This ring lets a gripper sink 2 mm under a wheel's weight, so that a valve can feel it. The ring belongs to the gripper; the flange above belongs to the mast. Datum: ring axis and underside; the ring is 27 mm high.

- Four pins hang from the flange at ±22, ±31 mm. Each runs in a bush 14 mm outside, 15 long. Its 16 mm shoulder carries the ring 9 mm up, with a 21 mm spring round it.
- A guide post at −36, +2 runs in a bush 18 mm outside, 10 long. Its head, 24 × 4 mm, sits under the flange, which can close right down on the ring.
- A valve, 32 × 14 × 21 mm, stands in the middle. Three 3 mm tubes leave it towards +y, 19 mm up.
- A 12 mm plate below takes M6 × 25 countersunk screws at ±40, ±20.

On that plate, four screw heads 13 mm wide and 8 high stand beside the ring at ±29, ±52 mm and limit its radius to 53 mm; a guard further out limits it to 60 mm. Load 1.1 kN; low mass matters; 150 a year.

Everything here is a hole in one ring, so I turn the ring and make the holes in a jig. In 6061 aluminium it weighs about 0.43 kg, a third of steel.

The bore is 40 mm, since the valve measures 35 across its corners. The outside is 104 mm, which leaves 3 mm of wall beyond the spring pockets and 1 mm of air to the screw heads beside the ring. The pockets are 22 mm wide and 9 deep, and their ceilings rest on the pins' shoulders. From 14 to 16 mm across, the four rings of contact share 1.1 kN at about 6 MPa.

Above the pockets, 14 mm holes take the pins' bushes. The post's bush sits in an 18 mm hole under a pocket 26 mm wide and 4.5 deep. The 4 mm head sinks into it, so the flange can close on the ring.

A 10 mm hole at 19 mm lets the tubes out. Four M6 threads 15 mm deep take the plate's screws, which reach in 13.

CAD program (CadQuery, mm):

```python
"""Collar. Holds the hanger's bushes and springs, and the set-down valve in its bore."""

import cadquery as cq

G18, G14, G38 = 9.73, 13.16, 16.66
PITCH = {4: 0.7, 5: 0.8, 6: 1, 8: 1.25, 10: 1.5, 12: 1.75, 16: 2, G18: 0.907, G14: 1.337, G38: 1.337}
CORE = {4: 3.3, 5: 4.2, 6: 5, 8: 6.8, 10: 8.5, 12: 10.2, 16: 14, G18: 8.8, G14: 11.8, G38: 15.25}
COLLAR_D = 104
COLLAR_H = 27
COLLAR_SCREW = (22, 31)
HANGER_BUSH = (12, 14, 15)
HANGER_POCKET_D = 22
HANGER_POCKET_L = 9
GUIDE_POST_AT = (-36, 2)
GUIDE_POST_BUSH = (16, 18, 10)
GUIDE_POST_POCKET = (26, 4.5)
COLLAR_BORE = 40
COLLAR_HOSE_D = 10
COLLAR_HOSE_Z = 19
BRIDGE_SCREW = (40, 20)
SIDES = (-1, 1)


def corners(x, y):
    return [(i * x, j * y) for i in SIDES for j in SIDES]


def tapped(points, size, depth):
    """Blind threads, drilled three pitches deeper."""
    core = CORE[size]
    drilled = depth + 3 * PITCH[size]
    thread = (
        cq.Workplane("XZ")
        .polyline([
            (0, 0),
            (size / 2, 0),
            (size / 2, depth),
            (core / 2, depth),
            (core / 2, drilled),
            (0, drilled + 0.3 * core),
        ])
        .close()
        .revolve(360, (0, 0, 0), (0, 1, 0))
        .val()
    )
    return cq.Workplane("XY").pushPoints(points).eachpoint(lambda loc: thread.moved(loc))


piece = (
    cq.Workplane("XY")
    .circle(COLLAR_D / 2)
    .circle(COLLAR_BORE / 2)
    .extrude(COLLAR_H)
    .faces("|Z")
    .edges()
    .chamfer(1)
)
piece = (
    piece.faces("<Z")
    .workplane(origin=(0, 0, 0))
    .pushPoints(corners(*COLLAR_SCREW))
    .cboreHole(HANGER_BUSH[1], HANGER_POCKET_D, HANGER_POCKET_L)
)
piece = (
    piece.faces(">Z")
    .workplane(origin=(0, 0, 0))
    .pushPoints([GUIDE_POST_AT])
    .cboreHole(GUIDE_POST_BUSH[1], *GUIDE_POST_POCKET)
)
piece = piece.cut(tapped(corners(*BRIDGE_SCREW), 6, 15))

hose = (
    cq.Workplane("XZ")
    .center(0, COLLAR_HOSE_Z)
    .circle(COLLAR_HOSE_D / 2)
    .extrude(-COLLAR_D / 2)
)
piece = piece.cut(hose)

result = piece
```
